A long lift cylinder stands behind each fixed mast rail and needs steadying near its top. Its foot carries the lifting force; you only stop it from swaying. Allow 1% of its 35 kN thrust, so 350 N in any horizontal direction.

For the left side, in plan, x forward and y left from the truck's centreline:

- cylinder: 65 mm outside, axis at (-125, 418), lowered in from above; an 80 mm collar begins 49 above your part's mid-height
- fixed rail to attach to: rear face x = -60, from y = 400 to 460
- moving rail: its nearest corner passes at (-60, 389)
- moving cheeks: they pass up to y = 374, between x = -200 and -60
- fixed frame behind: x = -235; free outward to y = 500

The right side is the mirror image. 600 a year.

Only 350 N acts, so a flat plate welded edge-on to the rail is enough. I laser-cut it from 12 mm S355, the thickness giving the barrel a short land rather than a knife edge. A flat piece also serves the right side when turned over.

The hole is 65.5, so the barrel slides down through it and can still be lifted out for repair; the 80 mm collar stays above.

Moving parts set the outline. The inner edge is at y = 378, 4 clear of the cheeks, and leaves 7 mm of metal beside the hole. A square corner at the rail would stand in the moving rail's way, so it is cut off at 45° from (-82, 378) to (-60, 400). The rail's corner then passes 11 / √2 = 7.8 mm away.

Behind and outside the hole 13 mm remains, with corners rounded to 30 and 40.

CAD program (CadQuery, mm):

```python
"""Main ram clamp."""

import cadquery as cq

MAST_X = 20
RAIL = (160, 60, 22)
RAIL_REAR = MAST_X - RAIL[0] / 2
OUTER_Y = 460
RAM_Y = 418
MAIN_RAM_X = -125
BARREL_D = 65
CLAMP_T = 12


def rail_corner(y):
    """The corner between a plate's inner edge and the outer rail, cut off at 45 degrees so that the middle rail passes"""
    edge = OUTER_Y - RAIL[1]
    return (RAIL_REAR - (edge - y), y), (RAIL_REAR, edge)


clamp = (
    cq.Workplane("XY")
    .polyline(
        [
            *rail_corner(RAM_Y - 40),
            (RAIL_REAR, RAM_Y + 46),
            (MAIN_RAM_X - 46, RAM_Y + 46),
            (MAIN_RAM_X - 46, RAM_Y - 40),
        ]
    )
    .close()
    .moveTo(MAIN_RAM_X, RAM_Y)
    .circle((BARREL_D + 0.5) / 2)
    .extrude(CLAMP_T / 2, both=True)
)
clamp = clamp.edges("<X and >Y").fillet(40)
clamp = clamp.edges("<X and <Y").fillet(30)

result = clamp
```
